In a slot die coater a column travels beside a stone chuck, and its arm holds the die over the sheet. This part joins rails and chuck, so the gap must stay constant within micrometres. Positions are x, y from the cabinet's middle; the rail face is the height datum.

- Two size 20 rails, 580 long, at x 100 and 212, centred on y -3, M5 at 60.
- Ball screw at x 156, 25 up; its nut housing passes 5 above the datum. Its motor, 60 square, starts at y 302.
- Chuck jacks, M16 x 1: (-205, -151), (-205, 125), (20, -13).
- Frame pads, two M8 each, 28 apart in y (fifth pair: x), centred on (-177, -103), (-177, 77), (177, -240), (177, 190), (86, -317), (57, 300).
- Bellows plates at y -368 and 360.
- Vacuum hose leaves the chuck's elbow at (-112, 8), 35.5 up, and runs to the rear above the plate.
- Cable chain outside x 242.
- Also screwed on: an M8 up through each jack; the ball screw's bearing blocks, M6 at x 133 and 179, y -291, 223 and 236; the motor's bracket, M6 at (116, 296) and (196, 296); a stop block beyond each end of the second rail, two M5 each; three travel sensors at x 61, two M3 each; cable tie mounts, M3; an earth wire, M4 from below.
- Arm's reach: 268.
- Solvent vapour; 60 a year.

Rails and chuck must not move against each other, so they share one steel plate, 20 mm thick. It weighs about 31 kg. S235 is cheap and takes threads anywhere. The plate is stress-relieved before finishing, so that it stays flat, then milled and ground on both sides. Nickel protects it, since paint would spoil the ground faces.

A strip 195 x 728 mm carries the rails, and a wing 320 mm wide reaches under the chuck. A window of 150 x 190 mm saves about 4 kg and takes a sling.

The motor's axis is 25 mm up but its body reaches 30 mm down, so a notch 64 mm wide makes room for it.

A shoulder, 3 mm high, locates the first rail; the second is aligned to the first.

The M8 heads are sunk in counterbores 10 mm deep. Standing proud by 8 mm, some of those at x 177 would hit the nut housing. Two M10 threads take eye bolts for lifting the bare plate. Both lie at x 156, but its centre of mass lies near x 70, so on them alone the plate would swing down on the wing's side. A sling through the window, round the bar to its left, must be the third leg.

The part in build123d (millimetres):

```python
"""Bed. Ground plate that carries rails and chuck alike."""

import math
from dataclasses import dataclass
from functools import cache
from build123d import *

RIGHT, LEFT = Vector(1, 0, 0), Vector(-1, 0, 0)
BACK, FRONT = Vector(0, 1, 0), Vector(0, -1, 0)
UP, DOWN = Vector(0, 0, 1), Vector(0, 0, -1)
SIDES = (-1, 1)
CUT = Mode.SUBTRACT
CAP = "ISO4762"
BUTTON = "ISO7380"
SUNK = "ISO10642"
PITCH = {2.5: 0.45, 3: 0.5, 4: 0.7, 5: 0.8, 6: 1, 8: 1.25, 10: 1.5, 16: 2}
CLEARANCE = {2.5: 2.9, 3: 3.4, 4: 4.5, 5: 5.5, 6: 6.6, 8: 9}
COUNTERBORE = {2.5: 5, 3: 6, 4: 8, 5: 10, 6: 11, 8: 14}
CAP_HEAD = {2.5: (4.5, 2), 3: (5.5, 2.5), 4: (7, 3), 5: (8.5, 4), 6: (10, 5), 8: (13, 6)}  # across, key
BUTTON_HEAD = {3: (5.7, 2), 4: (7.6, 2.5), 5: (9.5, 3)}
LUG_RING_T = 0.8
LOCK_WASHER_T = 0.5
EARTH_STACK = LUG_RING_T + LOCK_WASHER_T


@dataclass(frozen=True)
class Guide:
    """Catalogue sizes of a profile rail and its ball block."""
    width: float
    height: float
    pitch: float
    hole: float
    bore: float
    seat: float
    top: float
    block_width: float
    block_length: float
    under: float
    across: float
    along: float
    thread: float
    deep: float


RAIL_20 = Guide(20, 17.5, 60, 6, 9.5, 9, 30, 44, 77.5, 4.6, 32, 36, 5, 6)  # rail 20, square block 20
SKIN = 1.5
BOTTOM = 65
LANE_X = 156
FOOT_X = 215
FOOT_YS = (-355, 300)
TUBE = 40
FOOT_PLATE_T = 8
SILL_Z = BOTTOM + FOOT_PLATE_T
SILL_TOP = SILL_Z + TUBE
BED_TOP, BED_T = 255, 20
BED_UNDER = BED_TOP - BED_T
BED_FRONT, BED_REAR, BED_RIGHT, BED_WAIST, BED_LEFT, WING_HALF = -368, 360, 240, 45, -228, 160
BED_WINDOW_X, BED_WINDOW_L = (-155, -5), 190
PAD_HOLE = 38
PAD_HOLE_PITCH = 28
POSTS = [(-FOOT_X, -103), (-FOOT_X, 77), (FOOT_X, -240), (FOOT_X, 190), (86, FOOT_YS[0]), (95, FOOT_YS[1])]  # the last two keep the lane from twisting under the arm
PAD_TURNS = (180, 180, 0, 0, -90, 0)
EYE_THREAD = 10
EYE_YS = (-330, 150)
DATUM_W = 8
DATUM_H = 3
DIE_X = -112  # middle of chuck, die and lift
CHUCK_Y = -13
JACKS = [(-205, CHUCK_Y - 138), (-205, CHUCK_Y + 138), (20, CHUCK_Y)]
JACK_THREAD = 16
JACK_IN = 10
TRAVEL = (-235, 165)
SLED_Y = 32
SLED_L = 176
SLED_FRONT, SLED_REAR = SLED_Y - SLED_L / 2, SLED_Y + SLED_L / 2
RAIL_SPAN = 112
RAIL_HOLES = 10
RAIL_Y = SLED_Y + sum(TRAVEL) / 2
SUPPORT_HOLES = 46
SUPPORT_SHOULDER = 32.5
THREAD_FRONT, THREAD_REAR, BK_L, BF_L, BK_ROWS = -281, 217, 25, 20, 13
BRACKET_Y = 290
BRACKET_T = 12
BRACKET_HALF = 31
BRACKET_WING_H = 20
BUFFER_L = 15
STOP_FOOT = 12
STOP_X = LANE_X + 58
SENSOR_X = 61
SENSOR_HOLES = 19
SENSOR_BASE = 3
FLAG_NOSE = 3
FLAG_L = 20
LIMIT_AHEAD, HOME_AHEAD = 4, 30  # of the buffers; the carriage stops from full speed in 2
SENSOR_YS = [SLED_FRONT + y for y in (TRAVEL[0] + FLAG_NOSE + LIMIT_AHEAD, TRAVEL[1] + FLAG_L - HOME_AHEAD, TRAVEL[1] + FLAG_L - LIMIT_AHEAD)]
CHAIN_X = 262
CHAIN_FIXED = 75
TRAY_T = 3
CHAIN_TIE = 37
CHAIN_LOW = SILL_TOP + TRAY_T
LANE_END_T = 10
GUIDE_IN = 81
GUIDE_OUT = 99
GUIDE_MID, GUIDE_SCREW_Z = (GUIDE_IN + GUIDE_OUT) / 2, 338
FACE_Y = -41
ARM_FACE = 45
ARM_T = 50
ARM_UNDER = 490
ARM_H = 100
ARM_TOP = ARM_UNDER + ARM_H
LIFT_SENSOR_OFF = -59
PUMP_T = 8
PUMP_BACK = FACE_Y + PUMP_T


def about(middle, size):
    """The two ends of a size that is centred on middle."""
    return middle - size / 2, middle + size / 2


def row(middle, pitch, count):
    return [middle + pitch * (k - (count - 1) / 2) for k in range(count)]


def polar(radius, angle):
    return radius * math.cos(math.radians(angle)), radius * math.sin(math.radians(angle))


def circle_of(diameter, angles=(45, 135, 225, 315)):
    return [polar(diameter / 2, a) for a in angles]


def facing(point, way, across=None):
    """A place whose z axis points along way."""
    return Plane(origin=point, z_dir=way, x_dir=across or (BACK if abs(way.X) > 0.5 else RIGHT)).location


def block(x, y, z, mode=Mode.ADD):
    """A block between three pairs of faces."""
    with Locations((sum(x) / 2, sum(y) / 2, sum(z) / 2)):
        Box(abs(x[1] - x[0]), abs(y[1] - y[0]), abs(z[1] - z[0]), mode=mode)


def boss(points, way, diameter, length, mode=Mode.ADD):
    with Locations(*[facing(p, way) for p in points]):
        Cylinder(diameter / 2, length, align=(Align.CENTER, Align.CENTER, Align.MIN), mode=mode)


def bore(points, way, diameter, depth):
    boss(points, way, diameter, depth, CUT)


def outline(*corners):
    """A sketch through corners (u, v), rounded where a radius follows."""
    with BuildSketch(mode=Mode.PRIVATE) as shape:
        Polygon(*[c[:2] for c in corners], align=None)
        for u, v, radius in (c for c in corners if len(c) == 3):
            fillet(shape.vertices().sort_by_distance((u, v, 0))[0], radius)
    return shape.sketch


def window(u, v, radius):
    return outline((u[0], v[0], radius), (u[1], v[0], radius), (u[1], v[1], radius), (u[0], v[1], radius))


def hexagon(flats):
    return outline(*circle_of(flats / math.cos(math.radians(30)), range(0, 360, 60)))


def prism(sketch, axis, span, mode=Mode.ADD):
    """Extrudes a sketch along "X" (drawn in y, z), "Y" (x, z) or "Z" (x, y)."""
    plane, way = {"X": (Plane.YZ, RIGHT), "Y": (Plane.XZ, BACK), "Z": (Plane.XY, UP)}[axis]
    extrude(Pos(way * min(span)) * (plane * sketch), amount=abs(span[1] - span[0]), dir=way, mode=mode)


def turned(*corners, mode=Mode.ADD):
    """Revolves corners (radius, z) about z."""
    revolve(Plane.XZ * outline(*corners), Axis.Z, mode=mode)


@dataclass
class Screws:
    """Like screws that do one job: the way their shanks point, and the seats of their heads in the machine."""
    name: str
    standard: str
    d: float
    length: float
    way: Vector
    seats: list

    def seen_from(self, at):
        """Seats and way in the coordinates of the piece that lies at this place."""
        plane = Plane(at)
        return [plane.to_local_coords(Vector(p)) for p in self.seats], plane.to_local_coords(plane.origin + self.way)

    def copies(self):
        return [facing(p, -self.way) * make_screw(self.standard, self.d, self.length) for p in self.seats]

    @property
    def names(self):
        return [f"{self.name}-{k + 1}" for k in range(len(self.seats))]


def clearance_holes(at, *sets):
    for screws in sets:
        seats, way = screws.seen_from(at)
        bore(seats, way, CLEARANCE[screws.d], screws.length)
        if screws.standard == SUNK:
            with Locations(*[facing(p, way) for p in seats]):
                Cone(1.12 * screws.d, screws.d / 2, 0.62 * screws.d, align=(Align.CENTER, Align.CENTER, Align.MIN), mode=CUT)


def counterbored_holes(at, *sets, deep=100):
    clearance_holes(at, *sets)
    for screws in sets:
        seats, way = screws.seen_from(at)
        bore(seats, -way, COUNTERBORE[screws.d], deep)


def tapped_holes(at, *sets, past=3):
    """Threads that run so many pitches past the screws' tips."""
    for screws in sets:
        bore(*screws.seen_from(at), screws.d, screws.length + past * PITCH[screws.d])


AT_PADS = [Pos(x, y, BED_UNDER) * Rot(Z=turn) for (x, y), turn in zip(POSTS, PAD_TURNS)]
AT_BED = Pos(0, 0, BED_TOP)
RAIL_XS = about(LANE_X, RAIL_SPAN)
DATUM_X = RAIL_XS[0] - RAIL_20.width / 2
AT_BK, AT_BF = Pos(LANE_X, THREAD_REAR + BK_L / 2, BED_TOP), Pos(LANE_X, THREAD_FRONT - BF_L / 2, BED_TOP)
AT_STOPS = [Pos(STOP_X, SLED_FRONT + TRAVEL[0] - BUFFER_L, BED_TOP) * Rot(Z=180), Pos(STOP_X, SLED_REAR + TRAVEL[1] + BUFFER_L, BED_TOP)]
GEAR_T = 4
STANDOFF_L = {3: 12, 4: 8}
GEAR_Z = SILL_Z - SKIN + STANDOFF_L[4]
GEAR_TOP = GEAR_Z + GEAR_T
DIN_XS = (-87, 87)
DUCT_XS = row(0, DIN_XS[1] - DIN_XS[0], 3)
TIE_FOOT = 2
TIE_HOLE = 10
TIES = {
    "Bed": (DOWN, {"travel 1": ((15, -156, BED_UNDER), polar(1, 25)), **{f"travel {k + 2}": ((134, y, BED_UNDER), BACK) for k, y in enumerate(row(80, 116, 4))},
                   "lift": ((75, -230, BED_UNDER), RIGHT), "data 2": ((-140, -130, BED_UNDER), BACK),
                   "screen cable": ((-176, 35, BED_UNDER), LEFT), "stop loop": ((25, 95, BED_UNDER), polar(1, 50))}),
    "Bed top": (UP, {**{f"sensors {k + 1}": ((SENSOR_X - 9, y, BED_TOP), FRONT) for k, y in enumerate(row(-110, 135, 3))}, "sensors 4": ((-20, 112, BED_TOP), LEFT),
                     "sensors 5": ((-138, 138, BED_TOP), BACK)}),
    "Frame": (UP, {"sill": ((FOOT_X + 5, -70, SILL_TOP), BACK), "chain foot": ((CHAIN_X, CHAIN_FIXED - CHAIN_TIE, CHAIN_LOW), BACK)}),
    "Gear plate": (UP, {"mains rear": ((DUCT_XS[2], 215, GEAR_TOP), BACK), "mains front 1": ((115, -312, GEAR_TOP), LEFT), "mains front 2": ((30, -312, GEAR_TOP), LEFT),
                        "24 V": ((DUCT_XS[1], -105, GEAR_TOP), FRONT)}),
    "Column": (FRONT, {"column 1": ((203, ARM_FACE, 385), UP), "column 2": ((203, ARM_FACE, 450), UP), "arm": ((170, ARM_FACE, 512), LEFT),
                       "column 3": ((203, ARM_FACE, 568), UP), "pump cable": ((135, ARM_FACE, 425), DOWN)}),
    "Arm top": (UP, {**{f"arm top {k + 1}": ((x, ARM_FACE + ARM_T - 6, ARM_TOP), LEFT) for k, x in enumerate(row(42, -112, 3))},
                     "arm top 4": ((DIE_X + LIFT_SENSOR_OFF - 3, ARM_FACE + 6, ARM_TOP), FRONT)}),
    "Pump": (BACK, {f"pump plate {k + 1}": ((x, PUMP_BACK, 538), LEFT) for k, x in enumerate((182, 140))}),
}
AT_TIES = {name: facing(point, normal, way) for normal, mounts in TIES.values() for name, (point, way) in mounts.items()}
BED_SCREWS = Screws("Bed screw", CAP, 8, 20, DOWN, [(at * Pos(-PAD_HOLE, y, 10)).position for at in AT_PADS for y in about(0, PAD_HOLE_PITCH)])
JACK_SCREWS = Screws("Jack screw", CAP, 8, 80, UP, [(x, y, BED_UNDER) for x, y in JACKS])
RAIL_SCREWS = Screws("Rail screw", CAP, 5, 20, DOWN, [(x, y, BED_TOP + RAIL_20.seat) for x in RAIL_XS for y in row(RAIL_Y, RAIL_20.pitch, RAIL_HOLES)])
SUPPORT_SCREWS = Screws("Support screw", CAP, 6, 40, DOWN, [
    (x, y, BED_TOP + SUPPORT_SHOULDER - 1.5) for y in (*about(AT_BK.position.Y, BK_ROWS), AT_BF.position.Y) for x in about(LANE_X, SUPPORT_HOLES)])
BRACKET_SCREWS = Screws("Motor bracket screw", CAP, 6, 30, DOWN, [(x, BRACKET_Y + BRACKET_T / 2, BED_TOP + BRACKET_WING_H) for x in about(LANE_X, 80)])
STOP_SCREWS = Screws("Stop block screw", CAP, 5, 20, DOWN, [(at * Pos(0, y, STOP_FOOT)).position for at in AT_STOPS for y in (22, 35)])
TRAVEL_SENSOR_SCREWS = Screws("Travel sensor screw", CAP, 3, 8, DOWN, [(x, y, BED_TOP + SENSOR_BASE) for y in SENSOR_YS for x in about(SENSOR_X, SENSOR_HOLES)])
FRONT_END_SCREWS, REAR_END_SCREWS = (
    Screws(f"{end} lane end screw", CAP, 5, 20, way, [(LANE_X + s * x, y - way.Y * LANE_END_T, z) for x, z in ((60, BED_UNDER + BED_T / 2), (GUIDE_MID, GUIDE_SCREW_Z)) for s in SIDES])
    for end, y, way in (("Front", BED_FRONT, BACK), ("Rear", BED_REAR, FRONT)))
BED_EARTH_SCREWS = Screws("Bed earth screw", CAP, 4, 8, UP, [(FOOT_X + 10, 255, BED_UNDER - EARTH_STACK)])
BED_TIE_SCREWS, BED_TOP_TIE_SCREWS, FRAME_TIE_SCREWS, GEAR_TIE_SCREWS, COLUMN_TIE_SCREWS, ARM_TIE_SCREWS, PUMP_TIE_SCREWS = TIE_SCREWS = [
    Screws(f"{host} tie screw", BUTTON, 3, 6, -normal, [(AT_TIES[name] * Pos(0, TIE_HOLE, TIE_FOOT)).position for name in mounts]) for host, (normal, mounts) in TIES.items()]


@cache
def make_screw(standard, d, length):
    r, lead = d / 2, min(0.12 * d, 0.6)
    shank = [(0, -length), (r - lead, -length), (r, lead - length)]
    with BuildPart() as screw:
        if standard == CAP:
            (head, key), top = CAP_HEAD[d], d
            turned(*shank, (r, 0), (head / 2, 0), (head / 2, 0.9 * top), (0.45 * head, top), (0, top))
        elif standard == BUTTON:
            (head, key), top = BUTTON_HEAD[d], 0.55 * d
            with BuildSketch(Plane.XZ):
                with BuildLine():
                    Polyline((0.62 * key, top), (0, top), *shank, (r, 0), (head / 2, 0), (head / 2, 0.15 * top))
                    RadiusArc((0.62 * key, top), (head / 2, 0.15 * top), 0.55 * head)
                make_face()
            revolve(axis=Axis.Z)
        elif standard == SUNK:
            key, top = BUTTON_HEAD[d][1], 0
            turned(*shank, (r, -0.62 * d), (1.12 * d, 0), (0, 0))
        else:
            key, top = d / 2, 0
            turned(*shank, (r, 0), (0, 0))
        prism(hexagon(key), "Z", (top - d * (0.55 if standard == CAP else 0.35), top), CUT)
    return screw.part


wing, notch = about(CHUCK_Y, 2 * WING_HALF), about(LANE_X, 2 * BRACKET_HALF + 2)
with BuildPart() as bed:
    prism(outline((BED_WAIST, BED_FRONT, 5), (BED_RIGHT, BED_FRONT, 5), (BED_RIGHT, BED_REAR, 5),
                  (notch[1], BED_REAR), (notch[1], BRACKET_Y - 8, 8), (notch[0], BRACKET_Y - 8, 8), (notch[0], BED_REAR),
                  (BED_WAIST, BED_REAR, 5), (BED_WAIST, wing[1], 20), (BED_LEFT, wing[1], 10), (BED_LEFT, wing[0], 10), (BED_WAIST, wing[0], 20)), "Z", (-BED_T, 0))
    prism(window(BED_WINDOW_X, about(CHUCK_Y, BED_WINDOW_L), 25), "Z", (-BED_T, 0), CUT)  # takes a sling, the third leg beside the two eye bolts
    block((DATUM_X - DATUM_W, DATUM_X), (BED_FRONT, BED_REAR), (0, DATUM_H))  # shoulder for the first rail
    bore([(LANE_X, y, 0) for y in EYE_YS], DOWN, EYE_THREAD, BED_T)  # for eye bolts, to set the bare bed on the frame
    bore([(x, y, 0) for x, y in JACKS], DOWN, JACK_THREAD, JACK_IN + 4)
    clearance_holes(AT_BED, JACK_SCREWS)
    counterbored_holes(AT_BED, BED_SCREWS)
    tapped_holes(AT_BED, RAIL_SCREWS, SUPPORT_SCREWS, BRACKET_SCREWS, STOP_SCREWS, TRAVEL_SENSOR_SCREWS, FRONT_END_SCREWS, REAR_END_SCREWS,
                 BED_TIE_SCREWS, BED_TOP_TIE_SCREWS, BED_EARTH_SCREWS)

result = bed.part
```
